We want a dark glossy front on the robot's chest, with a screen, a camera and sound behind it. 60 a year, indoors, wiped daily.

The origin is the middle of the shoulder axis; y is back, z up. The chest's surface is 74 ahead at z 50, 100 at z 25, 120 at z -20 and 126 at z -80. The opening in the chest cover is ±73 wide at z -110, ±86 at z 20 and ±93 at z 46, with lower corners of radius 42; it runs on up under a collar that starts at z 46.5. Behind its edge is a ledge 4 wide, 2.7 below the surface.

The screen is 45 x 58 x 5, centred at z -34 with its face 118 ahead, tilted up 9°. The camera is 64 x 20 with round ends, its face 121 ahead at z -88, and its outer lenses are 8 wide at x ±23. Two 40 mm speakers point forward at x ±48, z -7.

The panel must sit flush.

The panel follows a surface curved both ways and has to look like one piece of dark glass. Tinted resin, printed and polished, gives that without a mould; a bent sheet couldn't follow the curve.

It is 2.5 thick. With 0.2 of glue on the ledge, its face is flush with the chest. A gap of 0.4 all round takes up the printing tolerance and the curve of the edge. The top ends at z 46, just under the collar.

The screen sits in a through window with 0.3 of play on each side, so nothing dims it. The print and the bought screen can each be 0.2 off, which takes 0.4 of the 0.6 in all; with 0.05 a side, the window could come out 0.3 too small. A rim 2.2 wide round the window reaches back to the screen's rear and gives the glue a surface. The glue is black, so that the filled gap doesn't show.

The camera goes into a pocket from behind, with the same 0.3 of play on each side for the same reason. A lip covers its outer 2 mm and stops it, which leaves a window 60 by 16. The lenses reach x ±27, so they see past the lip.

Sound leaves through 24 holes of 1.5, in front of the speakers' lower halves and just below them. They are small enough to vanish in the dark face.

CAD program (build123d, mm):

```python
"""Chest panel."""

import math
from bisect import bisect
from dataclasses import dataclass
from functools import cache
from itertools import accumulate
from build123d import *

ROLL_TO_SHOULDER = 190
WALL = 2.5
CHEST_ROWS = [(-250, 90, -90, 82, 2.8), (-215, 98, -112, 87, 3), (-150, 107, -122, 95, 3.2), (-80, 112, -126, 101, 3.3), (-20, 114, -120, 101, 3.4), (25, 115, -100, 90, 3.4),
              (50, 114, -74, 72, 3.4), (63, 97, -57, 60, 2.8), (76, 72, -47, 51, 2.3), (93, 48, -39, 41, 2.1), (112, 35, -34, 35, 2), (126, 33, -33, 33, 2)]
BIB = [(-98, 140), (-96, 58), (-86, 20), (-73, -110), (73, -110), (86, 20), (96, 58), (98, 140)]
BELLY_HALF = 64
BELLY_Z = -198
FLANK_Z = -189


def section(z, half, front, back, n_front, n_back, mid):
    """The outline of a skin at height z, widest at y = mid."""
    fine, spans = [], 16
    for k in range(401):
        t = k * math.pi / 400
        n, deep = (n_front, front - mid) if k < 200 else (n_back, back - mid)
        reach = (math.sin(t) ** n + abs(math.cos(t)) ** n) ** (-1 / n) if 0 < k < 400 else 1
        fine.append(Vector(half * reach * math.sin(t) * (k < 400), mid + deep * reach * abs(math.cos(t)), z))
    run = [0, *accumulate((b - a).length for a, b in zip(fine, fine[1:]))]
    spots = [(bisect(run, s := run[-1] * k / spans) - 1, s) for k in range(1, spans)]
    points = [fine[0], *(fine[i] + (fine[i + 1] - fine[i]) * ((s - run[i]) / (run[i + 1] - run[i])) for i, s in spots), fine[-1]]
    step = run[-1] / spans
    return Wire([Edge.make_spline([Vector(s * p.X, p.Y, z) for p in points], [Vector(s * step, 0, 0), Vector(-s * step, 0, 0)], parameters=list(range(spans + 1)), scale=False) for s in (1, -1)])


def even(rows, count):
    """Rows at even steps, on curves that pass through the given ones and never overshoot them."""
    steps = [math.hypot(b[0] - a[0], max(abs(v - u) for u, v in zip(a[1:4], b[1:4]))) for a, b in zip(rows, rows[1:])]
    rates = [[(v - u) / h for u, v in zip(a, b)] for a, b, h in zip(rows, rows[1:], steps)]
    slopes = [rates[0], *([2 * p * q / (p + q) if p * q > 0 else 0 for p, q in zip(a, b)] for a, b in zip(rates, rates[1:])), rates[-1]]
    out = []
    for i in range(count):
        s, k = i * sum(steps) / (count - 1), 0
        while k < len(steps) - 1 and s > steps[k]:
            s, k = s - steps[k], k + 1
        t, h = s / steps[k], steps[k]
        out.append([(1 + 2 * t) * (1 - t) ** 2 * a + t * (1 - t) ** 2 * h * p + t * t * (3 - 2 * t) * b + t * t * (t - 1) * h * q for a, b, p, q in zip(rows[k], rows[k + 1], slopes[k], slopes[k + 1])])
    return out


def inset(rows, wall, shut):
    """The rows one wall further in. An end that isn't shut runs 1 mm past the skin."""
    out = []
    for k, row in enumerate(rows):
        a, b = rows[max(k - 1, 0)], rows[min(k + 1, len(rows) - 1)]
        leans = [math.atan2(way * (b[i] - a[i]), b[0] - a[0]) for i, way in ((1, 1), (2, -1), (3, 1))]
        lift = wall * math.sin(max(leans, key=abs)) ** 3
        if k in (0, len(rows) - 1) and not shut[k > 0]:
            lift = 1 if k else -1
        half, front, back = ((wall - lift * math.sin(t)) / math.cos(t) for t in leans)
        out.append([row[0] + lift, row[1] - half, row[2] + front, row[3] - back, *row[4:]])
    return out


def body(rows, wall=0, dome=0, shut=(False, False), count=14):
    """A smooth solid along z through rows; with wall, the room inside it. dome closes the top over that height."""
    rows = [(*r[:4], *(r[4] if isinstance(r[4], tuple) else (r[4], r[4])), r[5] if len(r) > 5 else (r[2] + r[3]) / 2) for r in rows]
    if dome:
        z, half, front, back, *n, mid = rows.pop()
        rows += [(z - dome * (1 - math.sin(t)), half * math.cos(t), mid + (front - mid) * math.cos(t), mid + (back - mid) * math.cos(t), *n, mid) for t in map(math.radians, range(15, 86, 10))]
    rows = even(rows, count)
    return Solid.make_loft([section(*r) for r in (inset(rows, wall, shut) if wall else rows)])


CUT, KEEP = Mode.SUBTRACT, Mode.INTERSECT
BOTH, FAR = (-1, 1), 500
FACING = {"+z": Rot(0, 0, 0), "-z": Rot(180, 0, 0), "+x": Rot(0, 90, 0), "-x": Rot(0, -90, 0), "+y": Rot(-90, 0, 0), "-y": Rot(90, 0, 0)}


def facing(way, x=0, y=0, z=0):
    """A place whose z axis points that way."""
    return Pos(x, y, z) * FACING[way]


def polar(r, angle):
    return r * math.cos(math.radians(angle)), r * math.sin(math.radians(angle))


def outline(points, radii=0):
    """A polygon with rounded corners: one radius for all, or one for each."""
    radii = radii if isinstance(radii, (list, tuple)) else [radii] * len(points)
    turning = sum(a[0] * b[1] - a[1] * b[0] for a, b in zip(points, [*points[1:], points[0]]))
    with BuildSketch() as s:
        Polygon(*(points if turning > 0 else points[::-1]), align=None)
        for point, r in zip(points, radii):
            if r:
                fillet(s.vertices().sort_by_distance((*point, 0))[0], r)
    return s.sketch


def symmetric(half, radii):
    """An outline from its right half."""
    return outline(half + [(-u, v) for u, v in half[::-1]], radii + radii[::-1])


def rect(u0, u1, v0, v1, r=0):
    return outline([(u0, v0), (u1, v0), (u1, v1), (u0, v1)], r)


def grown(sketch, by):
    with BuildSketch() as s:
        add(sketch)
        offset(amount=by)
    return s.sketch


def discs(d, *centres):
    with BuildSketch() as s:
        with Locations(*(centres or [(0, 0)])):
            Circle(d / 2)
    return s.sketch


def lobe(a, ra, b, rb):
    """Two circles and the tangents between them."""
    way = math.degrees(math.atan2(b[1] - a[1], b[0] - a[0]))
    spread = math.degrees(math.acos((ra - rb) / math.dist(a, b)))
    on = lambda c, r, angle: Vector(c) + Vector(polar(r, way + angle))
    with BuildSketch() as s:
        with BuildLine():
            ThreePointArc(on(a, ra, spread), on(a, ra, 180), on(a, ra, -spread))
            Line(on(a, ra, -spread), on(b, rb, -spread))
            ThreePointArc(on(b, rb, -spread), on(b, rb, 0), on(b, rb, spread))
            Line(on(b, rb, spread), on(a, ra, spread))
        make_face()
    return s.sketch


def pad(sketch, axis, a, b, mode=Mode.ADD):
    """Extrudes a sketch along an axis from a to b. Its coordinates are (y, z), (x, z) or (x, y)."""
    a, b = sorted((a, b))
    plane = {"x": Plane.YZ.offset(a), "y": Plane.XZ.offset(-b), "z": Plane.XY.offset(a)}[axis]
    return extrude(plane * sketch, amount=b - a, dir=plane.z_dir, mode=mode)


def spin(sketch, at=Pos(), mode=Mode.ADD):
    """Revolves a sketch in (radius, z) about the z axis of a place."""
    return revolve(at * (Plane.XZ * sketch), Axis.Z.located(at), mode=mode)


@cache
def chest_skin(wall=0):
    return body(CHEST_ROWS, wall, count=34)


PITCH = {2: 0.4, 2.5: 0.45, 3: 0.5, 4: 0.7, 5: 0.8, 6: 1, 8: 1.25, 10: 1.5}
CLEARANCE = {2: 2.4, 2.2: 2.6, 2.5: 2.9, 2.9: 3.4, 3: 3.4, 4: 4.5, 5: 5.5, 6: 6.6, 8: 9}
COUNTERBORE = {2: 4.4, 2.2: 4.8, 2.5: 5.2, 2.9: 6.2, 3: 6.2, 4: 7.8, 5: 9.5, 6: 11, 8: 14}
PILOT = {2.2: 1.7, 2.9: 2.3}


@dataclass(frozen=True)
class Screws:
    """Like screws: each place is the middle of the face that a head bears on; grip is what lies between head and thread."""
    d: float
    length: float
    grip: float
    places: tuple

    @property
    def name(self):
        return f"Tapping screw {self.d}x{self.length}" if self.d in PILOT else f"Screw M{self.d}x{self.length}"

    def at(self, place):
        return Screws(self.d, self.length, self.grip, tuple(place * p for p in self.places))


def screws(d, length, grip, way, *points):
    return Screws(d, length, grip, tuple(facing(way, *p) for p in points))


def bolt_circle(d, length, grip, pcd, angles, z, way="+z"):
    return screws(d, length, grip, way, *((*polar(pcd / 2, a), z) for a in angles))


def bores(places, steps):
    """Cuts a stepped hole at each place: steps are (diameter, from z, to z), from the top down."""
    with BuildPart() as tool:
        spin(outline([(0, steps[0][1]), *(p for d, a, b in steps for p in ((d / 2, a), (d / 2, b))), (0, steps[-1][2])]))
    with Locations(*places):
        add(tool.part, mode=CUT)


def clearance_holes(s, sunk=0, d=None):
    bores(s.places, [(COUNTERBORE[s.d], sunk, 0)] * bool(sunk) + [(d or CLEARANCE[s.d], 0, -s.grip)])


def tapped_holes(s, through=0):
    """Threads that run two pitches past the tips, or through that thickness; pilot holes for tapping screws."""
    if s.d in PILOT:
        return bores(s.places, [(PILOT[s.d], -s.grip, -s.length - 1)])
    end = -s.length - round(2 * PITCH[s.d], 1)
    bores(s.places, [(s.d, -s.grip, -s.grip - through)] if through else [(s.d, -s.grip, end), (s.d - PITCH[s.d], end, end - round(2 * PITCH[s.d], 1))])


@dataclass(frozen=True)
class Module:
    """A joint module. Its output face is z = 0, and all depths run from there toward -z."""
    size: int  # torque class
    gear_set: tuple  # the flat strain-wave set of that class: its size, rated and peak N m
    ratio: int
    rated: float  # N m, the lesser of what motor and gear set give
    watts: int
    od: float
    bolts: tuple  # through the reducer into the link: thread, length, circle, count
    output: tuple  # flange: diameter, thickness, pilot
    out_bolts: tuple  # thread, circle, count
    race: float  # depth of the crossed roller bearing's outer ring
    cup: float  # flexspline diameter
    cup_bolts: tuple  # through the flexspline's boss into the back of the flange: thread, length, circle, count
    gear: float  # depth of the reducer
    flange: float
    barrel: float  # housing diameter, h7 in the link's H7 bore
    stator: tuple  # outside, bore, length
    brake: float  # its length; it reaches back round the rear bearing's boss
    bearing: tuple  # name, bore, outside, width
    tube: tuple  # outside, bore
    small: tuple  # screws: thread of the small ones, lengths for reducer, board, cover, brake and end shield
    board: tuple  # name, diameter, thickness, screw circle, angles
    length: float
    stub: float  # from the rear face to the opposite bearing
    grams: tuple  # outer ring, output ring, circular spline, flexspline, wave generator, stator, rotor, brake

    shoulder = property(lambda m: m.gear + m.flange)
    web = property(lambda m: m.shoulder + m.stator[2] + m.brake + 2)  # the end shield's face for the brake
    shield = property(lambda m: m.web - BRAKE_NEST)  # front of the rear bearing
    shield_back = property(lambda m: m.shield + m.bearing[3] + 1.5)
    board_at = property(lambda m: m.shield_back + ENCODER_ROOM)
    spacer = property(lambda m: 2.5 if m.size < 20 else 3.5)
    web_back = property(lambda m: m.board_at - m.spacer)
    floor = property(lambda m: m.length - (2 if m.size < 20 else 2.5))
    lead_r = property(lambda m: m.stator[0] / 2 - 3.5)
    lead_d = property(lambda m: 2 if m.size < 20 else 4)
    lead_angle = property(lambda m: 270 if m.size < 20 else 210)
    lead_at = property(lambda m: polar(m.lead_r, m.lead_angle))
    spigot = property(lambda m: m.cup / 2 + 0.5)
    brake_pilot = property(lambda m: m.bearing[2] / 2 + 1.5)
    lining = property(lambda m: 0.9 if m.size < 20 else 1.3)  # thickness of the brake's disc and of its counter plate
    magnet = property(lambda m: m.brake - 2 * (m.lining + BRAKE_AIR))
    disc_r = property(lambda m: m.lead_r - m.lead_d / 2 - 1.3)
    flats = property(lambda m: m.bearing[1] + 0.6)  # across the flats that drive the brake disc
    bush = property(lambda m: (m.tube[0] + 2, 8 if m.size < 20 else 10))  # steadies the output tube in the rotor shaft: outside, length
    tube_head = property(lambda m: (m.output[2] - 4, m.output[1] - 1.5))  # diameter, length
    cup_boss = property(lambda m: 2.4 if m.size < 20 else 5)  # the flexspline's thickness under its bolts
    cup_pilot = property(lambda m: m.tube_head[0])  # on the back of the flange, in the flexspline's bore; its end takes the anvil behind the tube's head
    pin = property(lambda m: (3, 12, 5) if m.size < 20 else (5, 16, 6))  # dowels: diameter, length, how far they enter a link
    pin_seat = property(lambda m: m.pin[0] - TIGHT)
    pin_eye = property(lambda m: m.pin[0] + TIGHT)
    case_pin = property(lambda m: facing("-z", *polar(m.bolts[2] / 2, 210 if m.bolts[3] == 6 else 180), -m.shoulder))
    output_pin = property(lambda m: Pos(0, m.out_bolts[1] / 2))
    rim = property(lambda m: m.web_back - 1.2)  # where the cover meets the end shield
    socket_w = property(lambda m: 8 if m.size < 20 else 24)
    socket_y = property(lambda m: math.sqrt((m.barrel / 2 - 0.1) ** 2 - (m.socket_w / 2) ** 2))  # its face lies within the barrel, and so passes the link's bore
    socket_t = property(lambda m: 8 if m.size < 20 else 14)
    plug = property(lambda m: (3.6, 6.5, 3.5) if m.size < 20 else (7, 8, 7))  # diameter, length outside the socket, length inside it
    poles = property(lambda m: ((-2, 2.7), (-2, 6.9), (1.9, 4.8)) if m.size < 20 else ((-POLE_PITCH, 7), (POLE_PITCH, 7), (0, 7)))  # plus, return and signals: sideways, and from the cover's floor
    lane_z = property(lambda m: -m.board_at - (4.2 if m.size < 20 else 6.5))  # where the harness crosses the board
    idle = property(lambda m: FORK_BEARING if m.size < 20 else m.bearing)  # the bearing on the far side of a fork

    def spread(self, count):
        return [k * 360 / count + (0 if count == 6 else 180 / count) for k in range(count)]

    @property
    def journals(self):
        """Diameter, from and to of the rotor shaft's ground seats: 0.03 tight in the wave generator, m5 in the bearings."""
        d = self.bearing[1]
        return (d - 0.97, 1.5 - self.gear, 7.5 - self.gear), (d + 0.01, -self.gear - self.bearing[3], 1.5 - self.gear), (d + 0.01, -self.shield_back - 1.5, -self.shield)

    @property
    def mount(self):
        d, length, pcd, count = self.bolts
        return bolt_circle(d, length, self.shoulder - d - 1.5, pcd, self.spread(count), -d - 1.5)

    @property
    def reducer_screws(self):
        d = self.bolts[0]
        return bolt_circle(d, self.small[1], self.small[1] - self.flange + 0.5, self.bolts[2], (90, 270), self.small[1] + 0.5 - self.shoulder)

    def output_screws(self, length, grip):
        d, pcd, count = self.out_bolts
        return bolt_circle(d, length, grip, pcd, self.spread(count), grip)

    @property
    def cup_screws(self):
        d, length, pcd, count = self.cup_bolts
        return bolt_circle(d, length, self.cup_boss, pcd, self.spread(count), -self.output[1] - self.cup_boss, "-z")

    @property
    def board_screws(self):
        top = self.board_at + self.board[2]
        return bolt_circle(self.small[0], self.small[2], top - self.web_back, self.board[3], self.board[4], -top, "-z")

    @property
    def cover_screws(self):
        return bolt_circle(self.small[0], self.small[3], self.length - self.web - 1, (self.barrel + self.stator[0]) / 2, COVER_ANGLES, -self.length, "-z")

    @property
    def shield_screws(self):
        return bolt_circle(self.small[0], self.small[5], self.rim - self.web - 1, (self.barrel + self.stator[0]) / 2, (0, 180), -self.rim, "-z")

    @property
    def brake_screws(self):
        head = self.web_back - self.small[0]
        return bolt_circle(self.small[0], self.small[4], head - self.web, self.board[3] + 1, [self.lead_angle + a for a in (60, 180, 300)], -head, "-z")


ENCODER_ROOM = 4.5
BRAKE_AIR = 0.1
BRAKE_NEST = 4
TIGHT = 0.02
POLE_PITCH = 7.5
COVER_ANGLES = (30, 150, 270)
FORK_BEARING = ("6802", 15, 24, 5)
LARGE_BEARING = ("6805", 25, 37, 7)
COLUMN_BOARD = ("Column driver board", 68, 1.6, 59, (0, 180))
M25 = Module(25, (32, 96, 245), 120, 87, 400, 110, (4, 45, 100, 6), (68, 10, 32), (5, 54, 6), 16, 81, (5, 10, 36, 10), 33, 7, 82, (70, 46, 16), 14, LARGE_BEARING, (18, 16), (3, 35, 10, 30, 10, 10), COLUMN_BOARD, 97, 7,
             (510, 250, 520, 80, 180, 230, 110, 260))


@dataclass(frozen=True)
class Fixing:
    """A pair of covers parted at y = split. From behind, anchors hold the back to the frame, and ties hold the front to the back."""
    split: float
    ties: Screws
    anchors: Screws


def fixing(split, tie_d, ties, anchor, face, anchors):
    d, length, grip = anchor
    return Fixing(split, screws(tie_d, 9.5 if tie_d < 2.5 else 13, 3, "+y", *((x, split + 3, z) for x, z in ties)), screws(d, length, grip, "+y", *((x, face + grip, z) for x, z in anchors)))


def leave_bosses(f):
    """Takes the screw bosses out of the room inside a skin."""
    bores(f.ties.places, [(COUNTERBORE[f.ties.d] + 2.6, FAR, -FAR)])
    bores(f.anchors.places, [(COUNTERBORE[f.anchors.d] + 3, FAR, -f.anchors.grip)])


def hollow(skin, room, f):
    with BuildPart() as inside:
        add(room)
        leave_bosses(f)
    with BuildPart() as p:
        add(skin)
        add(inside.part, mode=CUT)
        clearance_holes(f.ties, sunk=FAR)
        tapped_holes(f.ties)
        clearance_holes(f.anchors, sunk=FAR)
    return p.part


INSERT_GAP = 0.4


def panel(shell, *limits):
    """What is left of a shell within, or outside, extruded outlines: each limit is (sketch, axis, from, to, mode)."""
    with BuildPart() as p:
        add(shell)
        for limit in limits:
            pad(*limit)
    return p.part


YAW_Z = 71
FLOOR_Z, FLOOR_T, FLOOR_HALF = YAW_Z - ROLL_TO_SHOULDER + M25.shoulder, 14, 52
COLLAR_Z = 46
BEZEL_D = 84
CHEST_FIX = fixing(4, 2.9, [(s * x, z) for s in BOTH for x, z in ((92, -60), (86, -160))], (4, 12, 4), FLOOR_HALF, [(s * 58, FLOOR_Z + FLOOR_T / 2) for s in BOTH])
DISPLAY, DISPLAY_AT = (45, 58, 5), Pos(0, -118, -34) * Rot(-9, 0, 0)
CHEST_CAMERA_AT, STOP_AT = Pos(0, -121, -88), facing("+y", 0, 95, -110)
BIB_OUTLINE = outline(BIB, [0, 30, 150, 42, 42, 150, 30, 0])
HARD_CHEST = symmetric([(BELLY_HALF - 6, BELLY_Z), (BELLY_HALF + 20, FLANK_Z), (FAR, FLANK_Z), (FAR, FAR)], [60, 60, 0, 0])


def display_block(margin, front, back):
    with BuildPart() as p:
        pad(rect(-DISPLAY[0] / 2 - margin, DISPLAY[0] / 2 + margin, -DISPLAY[1] / 2 - margin, DISPLAY[1] / 2 + margin, 2 + margin), "y", front, back)
    return p.part


def camera_block(margin, front, back):
    with BuildPart() as p:
        pad(lobe((-22, 0), 10 + margin, (22, 0), 10 + margin), "y", front, back)
    return p.part


@cache
def chest_shell():
    with BuildPart() as room:
        add(chest_skin(WALL))
        add(DISPLAY_AT * display_block(2.5, -20, DISPLAY[2]), mode=CUT)
        add(CHEST_CAMERA_AT * camera_block(2, -20, 10), mode=CUT)
        bores([STOP_AT], [(50, 20, -3)])
    with BuildPart() as p:
        add(hollow(chest_skin(), room.part, CHEST_FIX))
        pad(discs(BEZEL_D + 1), "x", -FAR, FAR, CUT)
        pad(HARD_CHEST, "y", -FAR, FAR, KEEP)
    return p.part


with BuildPart() as p:
    add(panel(chest_shell(), (grown(BIB_OUTLINE, -INSERT_GAP) & rect(-FAR, FAR, -FAR, COLLAR_Z), "y", -FAR, 0, KEEP)))
    add(DISPLAY_AT * display_block(0.3, -20, 20), mode=CUT)  # play for the print and the bought unit, as in the next line
    add(CHEST_CAMERA_AT * camera_block(0.3, 0, 20), mode=CUT)
    add(CHEST_CAMERA_AT * camera_block(-2, -20, 1), mode=CUT)
    pad(discs(1.5, *((s * x, z) for s in BOTH for x in (46, 52, 58) for z in (-14, -22, -30, -38))), "y", -FAR, 0, CUT)  # speaker holes

result = p.part
```
